- Holds a mesh and a pleated filter upright at the outlet end of a small vacuum's dust bin. The owner lifts it out, taps it clean and rinses it without the filter.
- Filter: 80.5 × 46.3 × 11 mm. Mesh: 80.4 × 46.2 × 0.5 mm, on the dirty side of the filter.
- Behind the filter a foam gasket pushes it forward with about 6 N.
- Bin, measured from the filter's rear face: two upright guides, 84.4 mm apart, 2.5 mm thick and reaching 14 mm forward. From 37.3 mm above the sill each is notched up to its top, at 47 mm, and the notch holds whatever lies in it within 4 mm of that face.
- Ramps near the bottom stop the frame's front at 13 mm.
- Height between sill and cover: 50.1 mm. Above the guides' notches the bin is open to 110 mm of width.
- It must not go in back to front. Block as little air as possible.
- 100,000 a year.

The frame is a tray, 84 × 49.8 × 13 mm, open to the rear. Mesh and filter drop in from there, and the gasket keeps them in place. Polypropylene stands rinsing and knocks, and one simple two-part mould makes it.

Walls and floor are 1.5 mm. The pocket is 81 × 46.8 mm and tapers slightly, so it still clears the filter at the bottom. The floor has six windows of 23.5 × 20.5 mm, with 2.5 mm bars on which the mesh lies. They open about 2,890 mm², three quarters of the pocket.

At the top an ear sticks out 5 mm on each side, 12 mm high and 4 mm thick, flush with the rear face. The ears drop into the guides' notches, which take the gasket's push together with the ramps at the foot. Turned round, the ears would lie at the front, where there is no notch. They also serve as grips.

CAD program (CadQuery, mm):

```python
"""Screen frame. A tray, open toward the outlet: the mesh lies on its bars and the pleated filter fills it. Its ears are its grips, and fit the bin only one way round.
Drawn lying on its open rear face, z = 0: z points forward into the bin and y up, with y = 0 at mid-height, 24.9 above the sill."""

import cadquery as cq

BOSS_DRAFT = 0.6
SCREEN_X = 42
SCREEN_H = 49.8
SCREEN_D = 13
EAR_W = 5
EAR_H = 12
EAR_T = 4


def pane(width, length, radius):
    return cq.Sketch().rect(width, length).vertices().fillet(radius).reset()


tray = (
    cq.Workplane("XY")
    .placeSketch(pane(2 * SCREEN_X, SCREEN_H, 2.5))
    .extrude(SCREEN_D, taper=BOSS_DRAFT)
)
ears = (
    cq.Workplane("XY", origin=(0, (SCREEN_H - EAR_H) / 2, 0))
    .placeSketch(pane(2 * (SCREEN_X + EAR_W), EAR_H, 2.5))
    .extrude(EAR_T, taper=BOSS_DRAFT)
)
pocket = (
    cq.Workplane("XY")
    .placeSketch(pane(2 * SCREEN_X - 3, SCREEN_H - 3, 1))
    .extrude(SCREEN_D - 1.5, taper=BOSS_DRAFT)
)
windows = (
    cq.Workplane("XY", origin=(0, 0, SCREEN_D))
    .rarray(26, 23, 3, 2)
    .rect(23.5, 20.5)
    .extrude(-2)
    .edges("|Z")
    .fillet(1)
)

result = tray.union(ears).cut(pocket).cut(windows)
```
